- Drives the centre gear of a robot's slewing joint from a servo motor.
- Motor shaft: 32 mm, with a shoulder 5 mm and its end 58 mm from the motor's flange. It has a 10 × 8 × 36 key and an M12 thread in its end, for a screw with a 44 mm washer.
- Mating gear: 89 teeth, module 3, 20° pressure angle, 165 mm from the shaft's axis. Its teeth lie 36 to 58 mm from the motor's flange.
- Torque: 36 N·m steady, 79 N·m peak, both ways, at up to 3,340 rpm.
- Runs in gear oil; little backlash wanted.
- 400 a year.

Centre distance and module leave one answer for the teeth: 2 × 165 / 3 − 89 = 21. That is enough to avoid undercut.

At peak torque the tooth force is 79 / 0.0315 = 2,500 N. Over 22 mm of shared face that is about 115 MPa at the root, which is easy for 16MnCr5. The reversing load and the speed call for hard flanks, so the pinion is turned, hobbed, keyed, case-hardened and ground.

The gear starts 31 mm beyond the shaft's shoulder. A plain 48 mm hub fills that distance, and the teeth follow from 29 to 54 mm, overlapping the gear on both sides. The whole piece is 54 mm long, so it ends 1 mm past the shaft. The washer therefore clamps the pinion against the shoulder and not the shaft's own end.

The keyway runs right through, and nearly 8 mm of metal remains between it and the tooth roots.

The part in CadQuery (millimetres):

```python
"""Turret pinion."""

import math
import cadquery as cq

SHAFT = 32
KEY = 10
A1_MODULE = 3
A1_PINION = 21


def polar(r, angle):
    return r * math.cos(math.radians(angle)), r * math.sin(math.radians(angle))


def gear(sketch, module, teeth, backlash=0.1):
    """An involute spur gear of 20 degrees, with a tooth on +x."""
    pitch = module * teeth / 2
    base, root, tip = pitch * math.cos(math.radians(20)), pitch - 1.25 * module, pitch + module

    def involute(r):
        a = math.acos(min(base / r, 1))
        return math.degrees(math.tan(a) - a)

    def at(r, k, side):
        half = 90 / teeth - math.degrees(backlash / 2 / pitch) + involute(pitch) - involute(r)
        return polar(r, 360 * k / teeth + side * half)

    sketch = sketch.moveTo(*at(root, -1, 1))
    for k in range(teeth):
        sketch = (
            sketch.lineTo(*at(root, k, -1))
            .lineTo(*at(base, k, -1))
            .threePointArc(at(pitch, k, -1), at(tip, k, -1))
            .lineTo(*at(tip, k, 1))
            .threePointArc(at(pitch, k, 1), at(base, k, 1))
            .lineTo(*at(root, k, 1))
        )
    return sketch.close()


A1_TIP = A1_MODULE * (A1_PINION + 2)
OUTSIDE = [(46, 0), (48, 1), (48, 29), (A1_TIP - 2, 29), (A1_TIP, 30), (A1_TIP, 53), (A1_TIP - 2, 54)]
INSIDE = [(33, 0), (32, 0.5), (32, 54)]
FACE = (29, 54)  # from and to
KEYWAY = 54
KEY_PROUD = 3.3  # DIN 6885 hub keyway

blank = (
    cq.Workplane("XZ")
    .polyline([(d / 2, z) for d, z in OUTSIDE + INSIDE[::-1]])
    .close()
    .revolve(360, (0, 0), (0, 1))
)

tooth_gaps = gear(
    cq.Workplane("XY", origin=(0, 0, FACE[0])).circle(A1_MODULE * A1_PINION),
    A1_MODULE,
    A1_PINION,
).extrude(FACE[1] - FACE[0])

keyway = cq.Workplane("XY").box(SHAFT / 2 + KEY_PROUD, KEY, KEYWAY, centered=(False, True, False))

result = blank.cut(tooth_gaps).cut(keyway)
```
